We need the magnetic core for the rotor of a small three-phase pump motor: two poles, 60 Hz, about 3,390 rpm and 2.6 N m under load.

It turns inside a stator with a 56 mm bore, 24 slots and 90 mm of iron length. Match that length and leave an air gap of 0.35 mm all round. The steel shaft has a plain seat of 20.05 mm diameter along the full 90 mm.

The squirrel cage is A356 aluminium, poured straight through your core. Our foundry can't pour pure aluminium, so give the bars generous section to make up for the poorer conductor. The cage's end rings will cover both end faces between 28 and 54.8 mm diameter, and every bar must open into them.

The motor is closed and dry inside, but it runs hot. We build 8,000 a year, with one core in each.

The core has to carry an alternating field and serve as the mould for its own cage. I stamp it from 0.5 mm M400-50A sheet, which limits eddy currents, and interlock 180 sheets to make 90 mm.

Eighteen slots widen outward from 2.4 to 5.2 mm over 8.5 mm. That gives (2.4 + 5.2) / 2 x 8.5 = 32 mm² for each bar, and leaves nearly parallel teeth of 4.1 to 4.3 mm, so the flux is not pinched at either end. The slots are closed. A steel bridge of at least 0.5 mm holds the molten aluminium in and lets the outside be ground after the pour, to 56 - 2 x 0.35 = 55.3 mm.

The stack twists by 15 degrees, one stator slot pitch, so a bar never meets a whole slot opening at once and the torque stays smoother.

The 20 mm bore is shrunk onto the shaft with 0.05 mm of interference. Even 1 MPa of grip would carry 0.1 x 1 x π x 20 x 90 x 10 = 5,700 N mm, twice the torque.

The part in build123d (millimetres):

```python
"""Rotor core."""

from build123d import *

STATOR_BORE = 56
AIR_GAP = 0.35
CORE_H = 90
ROTOR_SEAT = 20
BARS = 18
SKEW = 15
ROTOR_D = STATOR_BORE - 2 * AIR_GAP
UP = (Align.CENTER, Align.CENTER, Align.MIN)
CUT = Mode.SUBTRACT


def round_body(d, z0, z1, mode=Mode.ADD):
    with Locations((0, 0, z0)):
        Cylinder(d / 2, z1 - z0, align=UP, mode=mode)


def ring(outside, bore, height):
    with BuildPart() as p:
        round_body(outside, 0, height)
        Hole(bore / 2)
    return p.part


def rotor_bars():
    with BuildSketch() as slot:
        Polygon((18.5, -1.2), (27, -2.6), (27, 2.6), (18.5, 1.2), align=None)
    bar = Solid.extrude_linear_with_rotation(slot.face(), (0, 0, 0), (0, 0, CORE_H), SKEW)
    return [Rot(Z=k * 360 / BARS) * bar for k in range(BARS)]


stock = 0

with BuildPart() as p:
    add(ring(ROTOR_D + stock, ROTOR_SEAT - stock, CORE_H))
    add(rotor_bars(), mode=CUT)

result = p.part
```
